A robot's spinning mop hangs on this shaft, which turns at 180 rpm with 0.2 N m (0.6 N m at peak) and also slides 8.5 mm up and down. Heights are from the floor with the mop down; from there it rises 7 mm and can sink 1.5 mm. It is driven by a hexagon bore, 8 mm across flats, at z 37 to 42, and passes a fixed lip seal for a 13 mm shaft, its lip 12.4 mm wide when free, at z 18.3 to 21.3. A spring of 11 mm outside and 9.7 mm inside diameter pushes it down from z 37 with 2 to 6 N, and a lifting collar is screwed to its top at z 49.5 with a 2.9 mm screw. From below it takes a 6 mm hexagon steel stem, 10 mm deep from z 10.5, held by a 6 x 2 mm magnet. Water runs down near it; 600,000 a year.

The shaft has to slide under torque and run in a rubber lip, so I mould it in PA6: tough, smooth and safe from rust.

The lower part is round and runs from z 10.5 to 24.5. It measures 13 mm at the top and, for draft, 12.7 mm at the foot, where the lip is still stretched by 0.3 mm. Those 14 mm come from the seal: 3 mm of width, 8.5 mm of travel and 2.5 mm to spare, so the lip never runs off either end. The step at its top is the spring's seat.

Above it a hexagon of 8 mm across flats runs up to z 49.5. Its corners measure 9.2 mm and pass inside the spring. It tapers slightly upward, for draft and for easy sliding.

The stem's socket is 6.3 mm across flats at the mouth, narrowing toward a round seat for the magnet, so that a stem pushed in by hand finds its way. Above the magnet a 4 mm core keeps the hexagon's wall near 2 mm, and the top 10 mm are a pilot for the collar's screw.

The model, in CadQuery:

```python
"""Mop spindle."""

import math
import cadquery as cq

PILOT = 2.3
MOP_LIFT = 7
SPINDLE_AF = 8
SPINDLE_FOOT = 10.5
SPINDLE_SHOULDER = 24.5
CRANK_Z = 50.2
CRANK_THROW = 4.25
COLLAR_Z = CRANK_Z + CRANK_THROW + 2 - MOP_LIFT
MOP_STEM_AF = 6
MOP_STEM = (3.5, 20.5)


def up(z):
    return cq.Workplane("XY", origin=(0, 0, z))


def down(z):
    return cq.Workplane("YX", origin=(0, 0, z))


def hexagon(plane, across_flats):
    """A hexagon with a corner on +x."""
    return plane.polygon(6, across_flats / math.cos(math.pi / 6))


foot = down(SPINDLE_SHOULDER).circle(6.5).extrude(SPINDLE_SHOULDER - SPINDLE_FOOT, taper=0.55)
shaft = hexagon(up(SPINDLE_SHOULDER), SPINDLE_AF).extrude(COLLAR_Z - SPINDLE_SHOULDER, taper=0.51)
socket = hexagon(up(SPINDLE_FOOT), MOP_STEM_AF + 0.3).extrude(MOP_STEM[1] - SPINDLE_FOOT, taper=0.55)
magnet = up(MOP_STEM[1]).circle(3.04).extrude(2)  # magnet 6 x 2
bore = up(MOP_STEM[1] + 2).circle(2).extrude(COLLAR_Z - 10 - MOP_STEM[1] - 2, taper=0.6)

# Cored hole for a thread-forming screw, with a lead-in
pilot = down(COLLAR_Z).circle((PILOT + 0.1) / 2).extrude(10, taper=0.55)
lead_in = down(COLLAR_Z).circle((PILOT + 0.7) / 2).extrude(0.5, taper=35.5)

result = (
    foot.union(shaft)
    .cut(socket)
    .cut(magnet)
    .cut(bore)
    .cut(pilot)
    .cut(lead_in)
)
```
